We need 6,000 pinions a year for the second stage of a greased actuator gearbox, each carrying the first stage's wheel and passing on its torque, 1.7 Nm at most, at about 730 rpm. The pinion turns on a bush 12 mm outside and 20 mm long, between two washers whose faces lie at z 0 and z 23.6, and drives a 59-tooth gear of module 1, 9 mm wide, that stands at z 1 to 10 on an axis 44 mm away. The wheel is 48 mm across and 8 mm wide, with a 20 mm bore, and must clear disc springs that come within 24 mm of the pinion's axis up to z 14.

Centre distance and module fix the tooth count: 2 x 44 / 1 - 59 = 29 teeth.

The teeth are 15 mm long although the driven gear is only 9 mm wide. Their upper end is the shoulder for the wheel, and it has to lift the wheel over the disc springs, whose edge its tips would otherwise meet. That leaves about 1 mm below the wheel.

Above the teeth is a seat of 20.04 mm, 8 mm long and tapered at its end, onto which the wheel is pressed. It is smaller than the 26.5 mm root circle, so the hob can run out freely at both ends. The whole piece is 23 mm long, which leaves 0.6 mm of end play.

The tooth force is 1.7 / 0.0145 = 117 N, small for this module, so wear counts for more than breakage. Turned and hobbed 16MnCr5 is case-hardened for hard flanks, then ground. The 12 mm bore takes the bush and leaves 4 mm of wall under the wheel.

CAD program (FreeCAD, mm):

```python
"""Cluster pinion."""

import FreeCAD as App
import Part
from FreeCAD import Vector
from math import acos, cos, pi, radians, sin, tan

M2 = 1
Z3 = 29
BACKLASH = 0.06
PINION_W = 15
WHEEL_W = 8
WHEEL_BORE = 20
CLUSTER_BORE = 12
CLUSTER_L, WHEEL_FIT = PINION_W + WHEEL_W, WHEEL_BORE + 0.04


def gear_outline(module, teeth):
    """20 degree involute teeth, the first on +x."""
    pitch, angle = module * teeth / 2, radians(20)
    base, root, tip = pitch * cos(angle), pitch - 1.25 * module, pitch + module

    def flank(r, side, tooth):
        roll = acos(min(base / r, 1))
        half = (pi * module / 2 - BACKLASH) / (2 * pitch) + tan(angle) - angle - tan(roll) + roll
        a = 2 * pi * tooth / teeth + side * half
        return Vector(r * cos(a), r * sin(a), 0)

    radii = max(base, root), pitch, tip
    edges = []
    for k in range(teeth):
        if root < base:
            edges.append(Part.LineSegment(flank(root, -1, k), flank(base, -1, k)).toShape())
        edges.append(Part.Arc(*[flank(r, -1, k) for r in radii]).toShape())
        edges.append(Part.LineSegment(flank(tip, -1, k), flank(tip, 1, k)).toShape())
        edges.append(Part.Arc(*[flank(r, 1, k) for r in reversed(radii)]).toShape())
        if root < base:
            edges.append(Part.LineSegment(flank(base, 1, k), flank(root, 1, k)).toShape())
        edges.append(Part.LineSegment(flank(root, 1, k), flank(root, -1, (k + 1) % teeth)).toShape())
    return Part.Face(Part.Wire(edges))


pinion = gear_outline(M2, Z3).extrude(Vector(0, 0, PINION_W))
seat = Part.makeCylinder(WHEEL_FIT / 2, WHEEL_W - 0.8, Vector(0, 0, PINION_W))
lead_in = Part.makeCone(WHEEL_FIT / 2, (WHEEL_BORE - 0.6) / 2, 0.8, Vector(0, 0, CLUSTER_L - 0.8))
pinion = pinion.multiFuse([seat, lead_in]).removeSplitter()
pinion = pinion.cut(Part.makeCylinder(CLUSTER_BORE / 2, CLUSTER_L + 2, Vector(0, 0, -1)))

result = pinion
Part.show(result)
```
